- Closes a sealed box that holds a compass and motion sensors under water.
- The box is acetal, 70 x 178 outside with corners of 5. Its walls are 10 thick and 38 high inside, around a pocket of 50 x 158 with corners of 8.
- An O-ring lies in a groove in the box's rim.
- Six M3 holes in the rim, from the middle: (±30.5, ±84.5) and (±31.5, 0).
- Outside pressure 12 bar at proof. The rim may move by 0.2 mm at most under the O-ring.
- Nothing magnetic.
- Sea water outside. 20 a year.

The soft walls are the trouble, not the lid's own strength. With a free top edge, a long wall would bend in by about 1.2 × 38⁴ / (8 × 2,800 × 83) = 1.3 mm at proof and drag the rim under the O-ring.

So the lid has a spigot that stands in the pocket and props the walls. It is 49.8 × 157.8, which leaves 0.1 a side, and 2.5 deep. The plate above it is 4 thick.

Over the pocket both add up to 6.5 mm, and the bending stress is 0.75 × 1.2 × 50² / 6.5² = 53 MPa, low for 6061-T6. The alloy is not magnetic, and it is anodised against the sea.

Spigot, sealing face and the six 3.4 holes are milled in one set-up, so the spigot sits true to the screws. The stock that was gripped is then faced off.

The part in OpenSCAD (millimetres):

```openscad
// Attitude lid.

$fn = 96;

CLEAR = 3.4;  // ISO 273 medium, M3
FIT = 0.1;  // gap on each side between the spigot and the pocket's wall
ATTITUDE = [70, 178, 54];
WALL = 10;
LID_SCREW = 3.5;
POCKET_R = 8;
ATTITUDE_LID = 4;
LID_SPIGOT = 2.5;
SIDES = [-1, 1];
eps = 0.01;

function corners(a, b) = [for (i = SIDES, j = SIDES) [i * a, j * b]];

function lid_spots(size) =
    let (x = size[0] / 2 - LID_SCREW, y = size[1] / 2 - LID_SCREW)
    concat(
        corners(x - 1, y - 1),
        [for (s = SIDES) if (size[0] > 100) [0, s * y]],
        [for (s = SIDES) if (size[1] > 100) [s * x, 0]]
    );

module centred(length, width, radius, inset = 0) {
    offset(r = radius)
        square([length - 2 * (inset + radius), width - 2 * (inset + radius)], center = true);
}

module make_lid(size, thick) {
    difference() {
        linear_extrude(thick)
            centred(size[0], size[1], 5);
        for (p = lid_spots(size))
            translate([p[0], p[1], -eps])
                cylinder(d = CLEAR, h = thick + 2 * eps);
    }
}

union() {
    make_lid(ATTITUDE, ATTITUDE_LID);
    translate([0, 0, -LID_SPIGOT])
        linear_extrude(LID_SPIGOT + eps)
            centred(ATTITUDE[0], ATTITUDE[1], POCKET_R, WALL + FIT);
}
```
